A rod across the rear of a small vehicle keeps its sprung axle from moving sideways. One end is held to the frame, the other to a link of the axle. This part holds a ball joint at either end of the rod.

- Frame end: flat underside of a steel tube 30 mm wide, 350 mm above the road.
- Axle end: flat top of a steel tube 30 mm wide, 215 above the road, running at 30° to the vehicle's length.
- Both balls lie at 282.5, halfway between, so that the rod is level at ride height.
- Ball joint: stud M12 × 1.75, thread 15 mm long; the ball's centre lies 22 mm from the face on which the stud seats.
- Load: 1,400 N sideways at the ball, either way, when the tyres slide.
- Road spray.
- 600 a year, one design for both ends.

Each ball lies 67.5 mm from its tube, and the stud takes up 22 of that, so the post is 45.5 mm high at both ends. One piece then serves frame and axle.

It works as a short cantilever. At its foot the moment is 1,400 × 67.5 = 94.5 N m. A solid 25 mm square has a section modulus of 2,600 mm³, so the stress is 36 MPa, low enough for a welded foot that sees the load reverse. The square also gives four straight weld seams. Set square to the vehicle, two of its corners would overhang the angled tube by 2 mm and miss their weld. There the same piece must be welded on turned by 30°, in line with the tube, which leaves 2.5 mm on either side. The load then comes at 30° to its faces, and the stress is 36.3 × (cos 30° + sin 30°) = 50 MPa, still low enough.

I saw it from S355 square bar, which welds readily to the tubes. The M12 thread is 18 mm deep, 3 more than the stud, so the stud seats on its face before it runs out of thread. The hole is blind, and some 20 mm of solid steel remains between it and the weld.

CAD program (CadQuery, mm):

```python
"""Rod post, as it hangs at the frame end: the face for the stud lies on z = 0, the welded foot is on top."""

import math
import cadquery as cq

TYRE_D = 400
AXLE_Z = TYRE_D / 2
PITCH = {3: 0.5, 4: 0.7, 5: 0.8, 6: 1, 8: 1.25, 10: 1.5, 12: 1.75, 16: 2}
RAIL_Z = 350
BALL_REACH = 22
BALL_STUD = 15
LINK = 30
POST = 25


def tan(degrees):
    return math.tan(math.radians(degrees))


def tap_drill(d):
    return round(d - PITCH[d] + 0.01, 1)


def tap(d, depth):
    """Blind tapped hole, up from the origin: the thread, and the tap drill three pitches deeper, with its point."""
    core, deep = tap_drill(d), depth + 3 * PITCH[d]
    return (
        cq.Workplane("XZ")
        .polyline([
            (0, 0),
            (d / 2, 0),
            (d / 2, depth),
            (core / 2, depth),
            (core / 2, deep),
            (0, deep + core / 2 / tan(70)),
        ])
        .close()
        .revolve(360, (0, 0), (0, 1))
    )


LATERAL_Z = (RAIL_Z + AXLE_Z + LINK / 2) / 2
high = RAIL_Z - LATERAL_Z - BALL_REACH

post = (
    cq.Workplane("XY")
    .box(POST, POST, high, centered=(True, True, False))
    .cut(tap(12, BALL_STUD + 3))
)

result = post
```
